- Screws into an M5 port and holds a thin hose. Three carry distilled water at 1.5 bar in a control box; one carries vacuum at 200 mbar absolute.
- Datum: the port's flat face. The port has a gland 5.5 mm across and 1.4 mm deep, then M5 x 0.8 thread to 6.2 mm depth. An O-ring of 3.8 mm bore and 1 mm cord goes in the gland.
- In the box, that face lies at the bottom of a hole 12 mm across and 11.5 mm deep.
- Hose: FEP, 2.5 x 1.5 mm, pushed on warm.
- Hose nut: 8.5 mm across, 12 mm long, M5 x 0.5 for 7.5 mm. An edge inside, 8.75 mm from its open end, pinches the hose. Fingers must reach the nut in the box.
- The nipple must come out for service.
- 800 a year, four per instrument.

The port seals on an O-ring, so the nipple has to give that ring a seat and still tighten metal to metal.

Behind the M5 thread is a neck 3.9 mm across and 1.4 mm long, exactly as long as the gland is deep. Between neck and gland are 0.8 mm for a 1 mm cord, a squeeze of a fifth. The hexagon lands on the port's face, so tightening can't crush the ring.

The hexagon is 7 mm across flats and 3 mm high. It measures 8.1 mm over corners, which leaves room for a socket in the 12 mm hole. I turn the nipple from 7 mm hexagon bar, so the flats need no milling; 303 cuts cleanly and resists water.

Above the hexagon come an M5 x 0.5 thread and a 2.2 mm barb. The nut starts 5 mm from the port, so 5.5 mm of it stands out of the hole for the fingers. The bore is 1.5 mm from the foot and narrows to 1 mm for the last 6 mm, where the barb is thin.

CAD program (CadQuery, mm):

```python
"""Port nipple. z = 0 is the hexagon's upper face; the port's flat face lies at z = -3."""

import math

import cadquery as cq

RUN_OUT = 0.9  # a turned thread ends at least this far from a shoulder
DUCT_D = 1.5
NIPPLE_THREAD = (1, 8)
NIPPLE_L, NIPPLE_BORE, NIPPLE_ROOT, NIPPLE_DUCT = 12.5, 1, 4.3, 6.5
BARB_D, BARB_NECK = 2.2, (1.8, NIPPLE_THREAD[1], 10)  # the warmed hose is pushed over the barb to the shoulder
PORT_END = (5, 0.8, 5, 7, 3)


def turned(*steps):
    """Revolves (diameter, z) points about the z axis."""
    points = [(0, steps[0][1]), *[(d / 2, z) for d, z in steps], (0, steps[-1][1])]
    return cq.Workplane("XZ").polyline(points).close().revolve(360, (0, 0), (0, 1))


def stud(d, pitch, length, shoulder=0):
    """Points of a thread under a shoulder, with its chamfer and relief."""
    root, relief = round(d - 1.4 * pitch, 1), shoulder - max(RUN_OUT, round(1.8 * pitch, 1))
    tip = shoulder - length
    return (root, tip), (d, tip + (d - root) / 2), (d, relief), (root, relief), (root, shoulder)


def neck(outer, d, start, end):
    return (outer, start), (d, start), (d, end), (outer, end)


def hexagon(flats, z, height, turn=0):
    return (
        cq.Workplane("XY", origin=(0, 0, z))
        .polygon(6, flats / math.cos(math.pi / 6))
        .extrude(height)
        .rotate((0, 0, 0), (0, 0, 1), turn)
    )


def hose_tail(body, *foot):
    """On these points stand the thread for the union nut and the barbed cone for the hose."""
    (start, end), root, bottom = NIPPLE_THREAD, NIPPLE_ROOT, foot[0][1]
    tail = turned(*foot, (root, 0), (root, start), (5, start), (5, end - 0.4), (root, end), *neck(BARB_D, *BARB_NECK)[1:], (1.5, NIPPLE_L))
    base = cq.Workplane("XY", origin=(0, 0, bottom))
    bore = base.circle(NIPPLE_BORE / 2).extrude(NIPPLE_L - bottom)
    duct = base.circle(DUCT_D / 2).extrude(NIPPLE_DUCT - bottom)
    return body.union(tail).cut(bore).cut(duct)


d, pitch, length, flats, height = PORT_END
nipple = hexagon(flats, -height, height, turn=30)
nipple = hose_tail(nipple, *stud(d, pitch, length, -height), (NIPPLE_ROOT, -height))

result = nipple
```
